Design the part that houses a robot sweeper's pull-out dust box and carries the fan above it; 200,000 a year. The datum is the fan's axis at the base's underside: x forward, y left, z up, in mm. The box is 45.4 wide, ends at y 45.5, has its lid's top at z 14.5 and leaves to the right over a floor at z 1.8. Spring catches reach x ±24 at y −103, up to z 6. Base bosses, 5.5 across, end at z 15.95 at (0, 51.3), (±28.4, 33) and (±28.4, −99); screws also rise from wells at (±36, −16), z 8. The fan housing, of 32.5 radius with a 49.4 wide duct to the right rim (radius 112), is screwed on at z 26 at (0, 36.2), (±28.4, −27) and (±28.4, −86). Its 52 mm impeller starts at z 18.45. A foam frame, 34 × 49, seals lid to roof. A 5.6 mm finger probe must not reach the impeller.

One ABS moulding can be the box's roof and side walls and also the floor of the fan chamber. The roof lies between z 15.95 and 17.45: its underside rests on the base's bosses, and its top leaves the impeller 1 mm.

The walls run down to the base's floor and clear the box by about 0.5 mm a side. A notch in each takes a spring catch. Two runners at x ±20.5 end 0.3 mm above the lid, so the box can't lift away from its ledges, and they stand outside the foam frame.

The inlet is 24 mm across. A hub, a ring and three bars divide it into gaps of 3.6 mm, which stop the 5.6 mm probe. Ears tied to the roof carry the screws, with sockets that sit over the base's bosses. Five bosses rise to the fan housing, and two go down to the wells. All of this draws straight up and down, so the mould needs no slides.

The model, in FreeCAD:

```python
"""Tunnel."""

import math

import FreeCAD as App
import Part
from FreeCAD import Vector

WALL = 1.5
DRAFT, RIB_DRAFT = 1.0, 0.6
PILOT_D, CLEAR_D, BOSS_D = 2.1, 2.9, 5.5
EAR_D, SPIGOT_D, SPIGOT_H = 8.2, 5.8, 1.2
LEAD_IN = 0.3
SHELL_R = 115
FLOOR = 1.8
POST_Z = 8
POSTS = [(36, -16), (-36, -16)]
RIB_T = 1.2
FLANGE_END_Y = 45.5
FLANGE_Z = FLOOR
BOX_Z = 13
BOX_TOP, BOX_PLAY = BOX_Z + WALL, 0.3
CATCH_Y = -103
CATCH_W = 4.2
CATCH_L = 5
TUNNEL_W, TUNNEL_END_Y, TUNNEL_R = 49.4, 47.6, 112.2
SEAL_T = 2
SEAL_SQUEEZE = 0.55
TUNNEL_Z = BOX_TOP + SEAL_T - SEAL_SQUEEZE
RUNNER_Z, RUNNER_X = BOX_TOP + BOX_PLAY, 20.5
TUNNEL_TOP = TUNNEL_Z + WALL
EAR_X = 28.4
TUNNEL_SCREWS = [(0, 51.3), (EAR_X, 33), (-EAR_X, 33), (EAR_X, -99), (-EAR_X, -99)]
FAN_SCREWS = [(0, 36.2), (EAR_X, -27), (-EAR_X, -27), (EAR_X, -86), (-EAR_X, -86)]
FAN_R = 32.5
FAN_Z = 26
INLET_D = 24
GUARD_BAR_W, GUARD_HUB_D, GUARD_BORE = 1.5, 6.6, 3.4
GUARD_RING_D = (INLET_D + GUARD_HUB_D) / 2


def slope(angle):
    return math.tan(math.radians(angle))


def at(spots, *shapes):
    """Copies of the shapes at each x, y spot."""
    return [s.translated(Vector(x, y, 0)) for x, y in spots for s in shapes]


def drafted(root, tip, z0, z1):
    """A solid from the root outline at z0 to the tip outline at z1."""
    return Part.makeLoft([root.translated(Vector(0, 0, z0)), tip.translated(Vector(0, 0, z1))], True, True)


def rectangle(length, width):
    x, y = length / 2, width / 2
    return Part.makePolygon([Vector(-x, -y, 0), Vector(x, -y, 0), Vector(x, y, 0), Vector(-x, y, 0), Vector(-x, -y, 0)])


def block(length, width, z0, z1, angle=DRAFT):
    """A drafted rectangle, length by width at z0."""
    taper = abs(z1 - z0) * slope(angle)
    return drafted(rectangle(length, width), rectangle(length - 2 * taper, width - 2 * taper), z0, z1)


def post(d, z0, z1, angle=RIB_DRAFT):
    """A drafted round post from its root at z0 to its tip at z1, d across at the tip."""
    root = d / 2 + abs(z1 - z0) * slope(angle)
    r1, r2 = (root, d / 2) if z1 > z0 else (d / 2, root)
    return Part.makeCone(r1, r2, abs(z1 - z0), Vector(0, 0, min(z0, z1)))


def rod(d, z0, z1):
    return Part.makeCylinder(d / 2, abs(z1 - z0), Vector(0, 0, min(z0, z1)))


def bore(d, z0, z1):
    """A cored hole with a lead-in at its mouth, z1."""
    return [rod(d, z0, z1), post(d, z1, z1 - math.copysign(LEAD_IN, z1 - z0), 45)]


def pilot(z0, z1):
    """A drafted pilot hole for a tapping screw, with its mouth at z1."""
    return [
        post(PILOT_D + 0.05 - 2 * abs(z1 - z0) * slope(RIB_DRAFT), z1, z0),
        post(PILOT_D - 0.1, z1, z1 - math.copysign(LEAD_IN + 0.1, z1 - z0), 45),
    ]


def add_bosses(part, spots, z0, z1):
    """Screw bosses, cored down to the wall that they stand on."""
    part = part.fuse(at(spots, post(BOSS_D, z0, z1))).removeSplitter()
    return part.cut(at(spots, *pilot(z0, z1)))


def add_ears(part, spots, z):
    """Screw holes through a plate whose underside is at z, each with a spigot that sits over the boss."""
    part = part.fuse(at(spots, rod(EAR_D - 0.2, z - SPIGOT_H, z))).removeSplitter()
    return part.cut(at(spots, post(SPIGOT_D, z - SPIGOT_H, z, 5), rod(CLEAR_D, z, z + WALL)))


def drawer_outline(width, end_y, radius, corner):
    """A strip that runs from end_y out to the right rim."""
    x = width / 2
    rim_y = -math.sqrt(radius**2 - x**2)
    mid = corner * (1 - math.sqrt(0.5))
    a, b = Vector(x, rim_y, 0), Vector(x, end_y - corner, 0)
    c, d = Vector(x - corner, end_y, 0), Vector(corner - x, end_y, 0)
    e, f = Vector(-x, end_y - corner, 0), Vector(-x, rim_y, 0)
    return Part.Wire([
        Part.LineSegment(a, b).toShape(),
        Part.Arc(b, Vector(x - mid, end_y - mid, 0), c).toShape(),
        Part.LineSegment(c, d).toShape(),
        Part.Arc(d, Vector(mid - x, end_y - mid, 0), e).toShape(),
        Part.LineSegment(e, f).toShape(),
        Part.Arc(f, Vector(0, -radius, 0), a).toShape(),
    ])


def ear_tabs(spots, z):
    """Tabs that tie each ear to the plate beside it."""
    tabs = []
    for x, y in spots:
        end = Vector(x, y, z)
        root = Vector(math.copysign(TUNNEL_W / 2 - 4, x), y, z) if x else Vector(0, y - 8, z)
        way = (end - root).normalize() * (EAR_D / 2)
        side = Vector(-way.y, way.x, 0)
        outline = Part.Wire([
            Part.LineSegment(root + side, end + side).toShape(),
            Part.Arc(end + side, end + way, end - side).toShape(),
            Part.LineSegment(end - side, root - side).toShape(),
            Part.Arc(root - side, root - way, root + side).toShape(),
        ])
        tabs.append(Part.Face(outline).extrude(Vector(0, 0, WALL)))
    return tabs


def tunnel_outline(inset=0.0, radius=TUNNEL_R):
    return drawer_outline(TUNNEL_W - 2 * inset, TUNNEL_END_Y - inset, radius, 4.5 - inset)


taper = (TUNNEL_Z - FLOOR) * slope(RIB_DRAFT)
tunnel = drafted(tunnel_outline(), tunnel_outline(taper, TUNNEL_R - taper), TUNNEL_Z, FLOOR)
inset = WALL - 0.05
tunnel = tunnel.cut(drafted(
    tunnel_outline(inset, SHELL_R + 5), tunnel_outline(inset + taper, SHELL_R + 5 - taper), FLOOR, TUNNEL_Z
))

# Notches for the dust box's catches
notch = block(TUNNEL_W + 2, CATCH_L - 1, FLOOR, FLANGE_Z + CATCH_W + 0.6)
tunnel = tunnel.cut(notch.translated(Vector(0, CATCH_Y - 0.1, 0)))

# Roof, which is the floor of the fan chamber and of the duct
roof = Part.Face(tunnel_outline().translated(Vector(0, 0, TUNNEL_Z))).extrude(Vector(0, 0, WALL))
fan = rod(2 * FAN_R, TUNNEL_Z, TUNNEL_TOP).rotated(Vector(0, 0, 0), Vector(0, 0, 1), 90)
roof = roof.fuse(fan).removeSplitter()
corners = [
    e for e in roof.Edges
    if abs(e.CenterOfMass.z - (TUNNEL_Z + WALL / 2)) < 0.01 and -FAN_R < e.CenterOfMass.y < -10
]
roof = roof.makeFillet(2, corners)
roof = roof.fuse(ear_tabs(TUNNEL_SCREWS + FAN_SCREWS + POSTS, TUNNEL_Z)).removeSplitter()
tunnel = tunnel.fuse(roof).removeSplitter()

# Runners over the dust box's lid
runner = block(RIB_T, FLANGE_END_Y - CATCH_Y, TUNNEL_Z, RUNNER_Z)
runner_spots = [(side * RUNNER_X, (FLANGE_END_Y + CATCH_Y) / 2) for side in (1, -1)]
tunnel = tunnel.fuse(at(runner_spots, runner)).removeSplitter()

# Inlet, with a guard whose gaps of 3.6 keep a child's finger (IEC 61032 probe 19, 5.6 across) from the impeller
tunnel = tunnel.cut(bore(INLET_D, TUNNEL_TOP, TUNNEL_Z))
ring = post(GUARD_RING_D + GUARD_BAR_W, TUNNEL_TOP, RUNNER_Z + 0.1)
ring = ring.cut(post(GUARD_RING_D - GUARD_BAR_W, RUNNER_Z, TUNNEL_TOP))
bar = block(INLET_D / 2 + 1, GUARD_BAR_W, TUNNEL_TOP, RUNNER_Z + 0.1).translated(Vector(INLET_D / 4 + 0.5, 0, 0))
bars = [bar.rotated(Vector(0, 0, 0), Vector(0, 0, 1), angle) for angle in (90, 210, 330)]
hub = post(GUARD_HUB_D, TUNNEL_TOP, RUNNER_Z + 0.1)
guard = hub.fuse(bars + [ring]).removeSplitter()
guard = guard.cut(rod(GUARD_BORE, TUNNEL_TOP, RUNNER_Z))
tunnel = tunnel.fuse(guard).removeSplitter()

tunnel = add_ears(tunnel, TUNNEL_SCREWS, TUNNEL_Z)
tunnel = add_bosses(tunnel, POSTS, TUNNEL_Z, POST_Z)
tunnel = add_bosses(tunnel, FAN_SCREWS, TUNNEL_TOP, FAN_Z)

result = tunnel.removeSplitter()
Part.show(result)
```
